- Carries the undriven side of a fire monitor's valve: the closing piece inside, and a free-swinging handle arm outside.
- Datum: a 36 mm spot face on the valve casting. Inwards, the hole is 21 mm across for 3 mm, then M20x1.5 to 10.7 mm.
- The closing piece has a 12 mm wide slot in an ear that lies 12 to 20 mm inside the datum. It turns 90° and must not rub on the trunnion's shoulder.
- The arm lies 8 to 20 mm outside the datum. It turns on a plain bush, 16 mm bore, with a 1 mm flange on its inner side, and is kept on by a 20 mm washer and an M10 screw.
- 20 bar inside; up to 300 N sideways from the arm.
- Wet, never greased in service. 1,000 a year.

One piece can be pivot, seal and plug at once, which saves a cover. It is turned from 303 stainless bar and passivated, since it runs wet in a plastic bush outside and in the water inside.

An 11.9 mm pin enters the closing piece's slot. The shoulder behind it stops 11.7 mm inside the datum, 0.3 mm short of the ear. The M20 thread holds the 690 N that 20 bar puts on the 21 mm seal bore, and an O-ring sits in a groove right under the head.

The head is a hexagon, 27 mm across flats and 7 mm high. It tightens the piece and is the face for the bush's flange. The 15.96 mm journal ends 0.3 mm beyond the arm, so the screw clamps the washer on the journal and the arm stays free. With 300 N at the arm's middle, 14 mm out, the drilled section under the O-ring sees about 9 MPa.

CAD program (CadQuery, mm):

```python
"""Lower trunnion."""

import math

import cadquery as cq

EDGE = 0.4
PLAY = 0.1
TAP_D = 10
TAP_PITCH = 1.5
TAP_DEPTH = 18
GLAND_DEPTH = 1.6  # groove depth for the 2 mm O-ring cord
TANG_TIP = 29
TRUNNION_D = 20
TRUNNION_SHOULDER = 38.3
LOWER_PIN = 12
FAR_FACE = 50
FAR_HEAD = 7
FAR_HEX = 27
FAR_JOURNAL = 16
FAR_SEAL = 21
FAR_SEAL_L = 3
ARM_T = 12

m, pin, head, journal = TRUNNION_D / 2, (LOWER_PIN - PLAY) / 2, 15, (FAR_JOURNAL - 0.04) / 2
shoulder, tip, top = TRUNNION_SHOULDER - FAR_FACE, TANG_TIP - FAR_FACE, FAR_HEAD + 1 + ARM_T + 0.3

# Round head, trimmed to a hexagon
trunnion = (
    cq.Workplane("XY")
    .circle(head)
    .extrude(FAR_HEAD)
    .edges("%CIRCLE")
    .chamfer(EDGE)
    .intersect(cq.Workplane("XY").polygon(6, FAR_HEX / math.cos(math.pi / 6)).extrude(FAR_HEAD))
)

# Shank, pin and journal
trunnion = (
    trunnion
    .union(
        cq.Workplane("XY", origin=(0, 0, shoulder))
        .circle(m)
        .extrude(-shoulder)
        .faces("<Z")
        .edges()
        .chamfer(1)
    )
    .union(
        cq.Workplane("XY", origin=(0, 0, tip))
        .circle(pin)
        .extrude(shoulder - tip)
        .faces("<Z")
        .edges()
        .chamfer(EDGE)
    )
    .union(
        cq.Workplane("XY", origin=(0, 0, FAR_HEAD))
        .circle(journal)
        .extrude(top - FAR_HEAD)
        .faces(">Z")
        .edges()
        .chamfer(EDGE)
    )
)

# O-ring groove under the head
trunnion = trunnion.cut(
    cq.Workplane("XY", origin=(0, 0, -FAR_SEAL_L))
    .circle((TRUNNION_D + 1) / 2)
    .circle(FAR_SEAL / 2 - GLAND_DEPTH)
    .extrude(FAR_SEAL_L)
)

# A blind tapped hole from the top, and its deeper core hole
trunnion = (
    trunnion
    .faces(">Z")
    .workplane(origin=(0, 0, top))
    .hole(TAP_D, TAP_DEPTH)
    .faces(">Z")
    .workplane(origin=(0, 0, top))
    .hole(TAP_D - TAP_PITCH, TAP_DEPTH + 3 * TAP_PITCH)
)

result = trunnion
```
